Please design the nut that tightens an exhaust clamp. It runs on an M8 × 1.25 bolt of class 10.9 and presses on a flat, hardened washer with an 8.4 mm hole, 14 mm wide.

Take the washer's face and the bolt's axis as datum. With the clamp open, the bolt ends 9 mm beyond that face, and at least 6 mm of thread must hold. Tight, it ends 35 mm beyond.

The fitter uses a 13 mm deep socket, up to 19 mm across outside, at 15 N m. The clamp's band is in its way: when tight, the band's crest is about 8 mm from the axis at the washer's face, 9.5 mm at 5 mm out and 12 mm at 10 mm out.

The torque must give 6 to 7.3 kN, and the nut must hold by friction alone. Salt spray, vibration and exhaust heat. Yearly need: 300,000.

A hexagon directly on the washer would put a 19 mm socket against the band's crest, 8 mm from the axis. So the nut starts with a round sleeve, 11.5 mm across and 8.5 mm long, and the 13 mm hexagon follows, 5.5 mm long. There the crest is about 11 mm away, and the socket's radius of 9.5 mm clears it.

The thread runs through the whole 14 mm. With the clamp open, the bolt reaches 9 mm into it. Less both chamfers, 7.7 mm of full thread holds, more than the 6 asked.

I choose 42CrMo4, hardened to class 10 to match the bolt. The coat is zinc flake without lubricant. Its friction of 0.2 to 0.25 turns 15 N m into about 6 to 7.3 kN, and is far above what the thread's 3.2° lead needs to hold.

The nut is cold formed in several stations, pierced and tapped. Nothing is undercut along the axis, the hexagon's corners are rounded off at 14.4 mm, and both mouths are chamfered.

The model, in CadQuery:

```python
"""Sleeve nut."""

import cadquery as cq

THREAD_D = 8
NUT_L, SLEEVE_D, NUT_CHAMFER = 14, 11.5, 0.5
HEX_AF, HEX_CORNERS, HEX_L = 13, 14.4, 5.5
NUT_OUTSIDE = [(SLEEVE_D / 2, 0), (SLEEVE_D / 2, NUT_L - HEX_L), (HEX_AF / 2, NUT_L - HEX_L),
               (HEX_CORNERS / 2, NUT_L - HEX_L + NUT_CHAMFER), (HEX_CORNERS / 2, NUT_L - NUT_CHAMFER), (HEX_AF / 2, NUT_L)]

r, c = THREAD_D / 2, NUT_CHAMFER
hexagon = (
    cq.Workplane("XY")
    .polygon(6, HEX_AF, circumscribed=True)
    .extrude(NUT_L)
    .rotate((0, 0, 0), (0, 0, 1), 30)
)
nut = (
    cq.Workplane("XZ")
    .polyline([*NUT_OUTSIDE, (r + c, NUT_L), (r, NUT_L - c), (r, c), (r + c, 0)])
    .close()
    .revolve(360, (0, 0), (0, 1))
    .intersect(hexagon)
)

result = nut
```
